A mobile robot tows its cart through an upright pin that lets the drawbar swing 38 degrees each way. The pin turns in two 20 mm bronze bushes. Take z from the lower bush's bottom face, a flange of 30 mm diameter; the upper one's top face is at z 51. Above, an angle sensor at z 60.8 reads a magnet, 6 mm across and 3 high, on the pin's end, across 1.5 mm.

Below, the drawbar's two side plates stand 17 mm apart and pitch on a 10 mm cross pin at z -22.5. The swivel pin must stop that pitch at 10 degrees each way, against the plates' flat top edges, 13.2 mm above the cross pin and 26 mm long each way. Two centring springs bear the drawbar's weight, and a rubber pad between the plates, its free top 12.2 mm below the cross pin, should hold it level. The cart jerks with 2 kN. 100 are needed a year.

Swivel and pitch meet here, so one piece carries both: a round shank above, a flat blade below and a collar between them. It is turned from C45; then the blade's flats are milled and the cross hole reamed. The shank is ground to run in bronze.

The shank is 19.96 mm. The jerk acts 32.5 mm below the middle of the lower bush, which makes 65 N m and 83 MPa. A grinding wheel can't finish a sharp corner between shank and collar, so the shank has an undercut there, 2 mm wide and 0.3 mm deep. It meets the collar with a 0.3 mm radius, and its upper half slopes out to the shank, which leaves no sharp step; the jerk makes 66 MPa of plain bending in it. At the small radius that peaks at about three times as much, 200 MPa, still below the 300 MPa or so at which C45 yields. At the top a circlip groove begins at z 52, leaving room for a 1 mm shim on the upper bush. The end at z 56.3 puts the magnet at its 1.5 mm gap.

The collar is 50 mm across and 5 mm thick. Its top runs against the lower bush, and its underside is the pitch stop: the plates' top edges meet its rim at 10 degrees.

The blade is 16 mm thick, with 0.5 mm of play to each plate. It ends 13 mm below the cross hole, so it squeezes the rubber pad by 0.8 mm and keeps the drawbar level.

CAD program (build123d, mm):

```python
"""Swivel pin. z = 0 is the collar's top; the drawbar is pinned to the blade below it."""

from build123d import *

SIDES = (1, -1)
SLOT_TOP = 182
SCAN_Z = SLOT_TOP - 10  # the scan plane: the height above the floor at which the robot's laser scanners look
PIN_PLAY = 0.04
JAW_Z = SCAN_Z + 18  # the drawbar's underside: it reaches the scan plane only when a cart pitches it 5 degrees down
TOW_Z = JAW_Z + 27
BEAM_Z = TOW_Z + 29
BARREL_L = 46
BARREL_Z = BEAM_Z - 4
SWIVEL_BUSH = (20, 25, 20, 30, 2.5)
SWIVEL_D, COLLAR_D, COLLAR_T, BLADE_T, BLADE_Z, SHIM_T = 20, 50, 5, 16, TOW_Z - 13, 1
COLLAR_TOP = BARREL_Z - SWIVEL_BUSH[4]
HITCH_PIN_D = 10
DOWN = (Align.CENTER, Align.CENTER, Align.MAX)


def outline(*corners, on=Plane.XY):
    """A face through corners (x, y); a third number rounds that corner, or chamfers it if it is negative."""
    with BuildSketch() as face:
        Polygon(*[c[:2] for c in corners], align=None)
        for x, y, size in (c for c in corners if len(c) > 2 and c[2]):
            corner = face.vertices().sort_by_distance((x, y, 0))[0]
            fillet(corner, size) if size > 0 else chamfer(corner, -size)
    return on * face.sketch


def turned(*steps):
    """Half the section of a round piece about z, from corners (diameter, z) or (diameter, z, -chamfer)."""
    return outline(*[(d / 2, *rest) for d, *rest in steps], on=Plane.XZ)


def facing(at, way, x=None):
    """A place whose z axis points along way."""
    return Location(Plane(at, x_dir=x or ((0, 1, 0) if abs(way[0]) > 0.5 else (1, 0, 0)), z_dir=way))


CIRCLIPS = {10: (9.6, 1, 1.8, 3.3), 16: (15.2, 1, 2.2, 3.7), 20: (19, 1.2, 2.6, 4)}  # DIN 471: groove, thickness, width, lug
PIN_END = 3
UNDERCUT_L, UNDERCUT = 2, 0.3  # the grinding wheel runs out here, beside the collar: width; depth and radius
SWIVEL_GRIP = BARREL_L + 2 * SWIVEL_BUSH[4] + SHIM_T
SWIVEL_GROOVE = (SWIVEL_GRIP, SWIVEL_GRIP + CIRCLIPS[SWIVEL_D][1] + 0.1)

groove, (near, far), shank = CIRCLIPS[SWIVEL_D][0], SWIVEL_GROOVE, SWIVEL_D - PIN_PLAY
low, end = BLADE_Z - COLLAR_TOP, far + PIN_END
root = shank - 2 * UNDERCUT
with BuildPart() as pin:
    revolve(turned((0, low), (COLLAR_D, low, -1), (COLLAR_D, 0, -0.5), (root, 0, UNDERCUT), (root, UNDERCUT_L / 2, UNDERCUT), (shank, UNDERCUT_L), (shank, near), (groove, near), (groove, far), (shank, far), (shank, end, -1), (0, end)))
    with Locations(*[(0, s * (BLADE_T + COLLAR_D) / 2, -COLLAR_T) for s in SIDES]):
        Box(COLLAR_D, COLLAR_D, COLLAR_D, align=DOWN, mode=Mode.SUBTRACT)
    with Locations(facing((0, 0, TOW_Z - COLLAR_TOP), (0, 1, 0))):
        Hole(HITCH_PIN_D / 2)  # H7

result = pin.part
```
